A vehicle battery pack needs a wall across its front and another across its rear, 60 a year in all. The wall stands on an aluminium floor and is 250 mm high. Two side walls meet its inner face, with their own inner faces at ±700 mm from the middle; at the top they reach out to ±734.

Above lies a flat lid. Its seal is a sponge strip 10 mm wide, which runs from 8 to 18 mm outside this wall's inner face and needs a flat seat. The lid's M6 screws stand 25 mm outside that face, at ±100, ±300, ±500 and ±700, in nuts with heads 13 across. A frame beam begins 50 mm outside the inner face. The modules rest on the floor, not on this wall, but splash and dust must stay out.

With no module weight on it, the wall mainly has to seal, so 3 mm 5052 sheet is enough. It bends well and welds to the aluminium floor. It is laser-cut and folded once.

The fold turns outward and makes a 34 mm flange. That width follows from what lies on it. The bend, 7.5 mm in outer radius, ends just before the seal begins at 8. The seal ends at 18, the 13 mm nut heads take 18.5 to 31.5, and a narrow edge remains. At 34 mm the flange still clears the frame beam by 16.

The wall is 1,468 mm long, so its flange runs across the ends of both side flanges and the seal can turn the corners on metal, once weld has filled the groove that the bend leaves beside them. M6 has a 1 mm pitch, so 3 mm sheet would give only three threads. Instead, eight 9 mm holes are cut for rivet nuts.

CAD program (CadQuery, mm):

```python
"""Pack end. X points outward from the inner face, Y up from the floor, and Z along the wall from its middle."""

import cadquery as cq

PACK = (1400, 1000, 250)
PACK_WALL = 3
PACK_FLANGE = 34
LID_PITCH = 200
LID_SCREWS_X = [LID_PITCH * (k - (8 - 1) / 2) for k in range(8)]
RIVET_HOLE = 9  # blind rivet nut M6

# bent at a radius of 1.5 x its thickness
INNER_BEND = 1.5 * PACK_WALL
OUTER_BEND = INNER_BEND + PACK_WALL

LID_SCREW = PACK_FLANGE - 9  # beyond the wall's inner face
screws = LID_SCREWS_X

wall = (
    cq.Workplane("XY")
    .moveTo(PACK_FLANGE, PACK[2])
    .lineTo(OUTER_BEND, PACK[2])
    .tangentArcPoint((0, PACK[2] - OUTER_BEND), relative=False)
    .lineTo(0, 0)
    .lineTo(PACK_WALL, 0)
    .lineTo(PACK_WALL, PACK[2] - OUTER_BEND)
    .tangentArcPoint((OUTER_BEND, PACK[2] - PACK_WALL), relative=False)
    .lineTo(PACK_FLANGE, PACK[2] - PACK_WALL)
    .close()
    .extrude(PACK[0] / 2 + PACK_FLANGE, both=True)
)

holes = (
    cq.Workplane("XZ", origin=(0, PACK[2], 0))
    .pushPoints([(LID_SCREW, z) for z in screws])
    .circle(RIVET_HOLE / 2)
    .extrude(PACK_WALL)
)

result = wall.cut(holes)
```
